- Padding of a treatment chair's seat, for clients up to 150 kg who sit or lie for a whole treatment. 1,200 a year.
- It is glued over a board 548 mm wide, 537 long and 12 thick, with 26 mm corners, and must hide its edges.
- The cover is 1 mm cloth, stretched over it. The finished cushion should hold the client gently between raised sides.
- Datum: the underside of the board. The back's hinge is 50 mm behind the board's rear edge and 15 below. The back pad swings up 80° there. Its lower end is sloped too: it then starts about 28 mm behind the board's rear edge and leans forward, to 22 mm ahead of that edge in the middle, some 100 mm up, and to 43 mm ahead at its own raised sides, some 155 mm up.
- The leg pad begins about 50 mm ahead of the board's front edge.

I mould the foam to shape, because raised sides and rounded ends would take several cut and glued blocks, and their joints show through stretched cloth.

Covered, the middle is about 67 mm high and the side bolsters 88. That leaves some 54 mm of foam over the board in the middle and 75 mm at the sides. Foam also wraps the board's top edge by 14 mm or more, so no wood is felt from the side.

The rear is shaped by the back pad. Instead of a square end, the rear face leans forward: the full height begins about 70 mm ahead of the foam's rear end in the middle, and about 110 mm at the bolsters. The raised back then nests against it and does not crush it.

The widest line runs 12 mm above the underside. The mould parts there, and below it the foam tucks in, so that the cloth pulls round under the board without a bulge.

CAD program (CadQuery, mm):

```python
"""Seat foam."""

import math
import cadquery as cq

PLY = 12
SKIN = 1
BELT = 12
PANELS = [([(-280, -235, 235), (290, -235, 235)], (66, 68), (50, 24, 40, 40), 25, 0.5),
          ([(-283, 150, 290), (293, 150, 290)], (88, 88), (85, 28, 88, 40), 28, 0.5)]
FULLNESS = 2.6
BOARD = ([(-262, 274), (275, 274)], 26)


def polar(r, degrees):
    return r * math.cos(math.radians(degrees)), r * math.sin(math.radians(degrees))


def mix(a, b, f):
    return a + (b - a) * f


def smooth_loop(points):
    """A closed, uniform cubic B-spline with these control points."""
    net = [cq.Vector(*p) for p in points]
    triples = list(zip(net, net[1:] + net[:1], net[2:] + net[:2]))
    knots = [(a + b * 4 + c) * (1 / 6) for a, b, c in triples]
    start = (net[2] - net[0]) * 0.5
    edge = cq.Edge.makeSpline(
        knots,
        tangents=[start] + [None] * (len(knots) - 1),
        periodic=True,
        parameters=[float(i) for i in range(len(knots) + 1)],
        scale=False,
    )
    return cq.Wire.assembleEdges([edge])


def contour(rows, corner, insets, heights):
    """A smooth closed curve round the rows, drawn in by insets, at one height at its start and another at its end."""
    x0, x1 = rows[0][0], rows[-1][0]
    first, last = ([mix(p, q, corner / abs(b[0] - a[0])) for p, q in zip(a, b)] for a, b in (rows[:2], rows[:-3:-1]))
    rows = [rows[0], first, *rows[1:-1], last, rows[-1]]
    f0, f1 = (corner / (row[2] - row[1]) for row in (rows[0], rows[-1]))
    net = [(rows[0], f0), *((row, 0) for row in rows), (rows[-1], f1), (rows[-1], 1 - f1), *((row, 1) for row in rows[::-1]), (rows[0], 1 - f0)]
    points = []
    for (x, y0, y1), f in net:
        x = mix(x0 + insets[0], x1 - insets[1], (x - x0) / (x1 - x0))
        narrow = min(1, 0.87 * (y1 - y0) / insets[4])
        points.append((x, mix(y0 + insets[2] * narrow, y1 - insets[3] * narrow, f), mix(*heights, (x - x0) / (x1 - x0))))
    return smooth_loop(points)


def girth(rows, heights, runs, corner, lean, fullness, inset, angle):
    """The line round a stuffed panel, from its belt line at angle 0 to its crown at 90."""
    out, up = polar(sum(v**fullness for v in polar(1, angle)) ** (-1 / fullness), angle)
    insets = [mix(run, inset, out) for run in runs]
    insets[0] += lean * (heights[0] - BELT) * up**1.3
    return contour(rows, corner, [*insets, runs[2] + runs[3]], [mix(BELT, h - inset, up) for h in heights])


def pillow(rows, heights, runs, corner, lean, fullness, inset):
    """One stuffed panel: tucked in below its belt line, full above it."""
    tucks = [polar(BELT - inset, a) for a in (80, 60, 40, 20)]
    below = [contour(rows, corner, [BELT - tuck] * 4 + [runs[2] + runs[3]], [BELT - 1.05 * drop] * 2) for tuck, drop in tucks]
    above = [girth(rows, heights, runs, corner, lean, fullness, inset, a) for a in (0, 3, 7, 12, 19, 27, 36, 45, 54, 63, 72, 82)]
    room = cq.Workplane("XY", origin=(0, 0, inset)).box(800, 800, 200, centered=(True, True, False))
    return cq.Workplane(obj=cq.Solid.makeLoft(below + above)).intersect(room)


def padding(inset):
    middle, side = (pillow(*panel, FULLNESS, inset) for panel in PANELS)
    return middle.union(side).union(side.mirror("XZ"))


def board():
    """The seat's board, with rounded corners."""
    ((x0, y), (x1, _)), r = BOARD
    return (
        cq.Workplane("XY", origin=((x0 + x1) / 2, 0, 0))
        .rect(x1 - x0, 2 * y)
        .extrude(PLY)
        .edges("|Z")
        .fillet(r)
    )


result = padding(SKIN).cut(board())
```
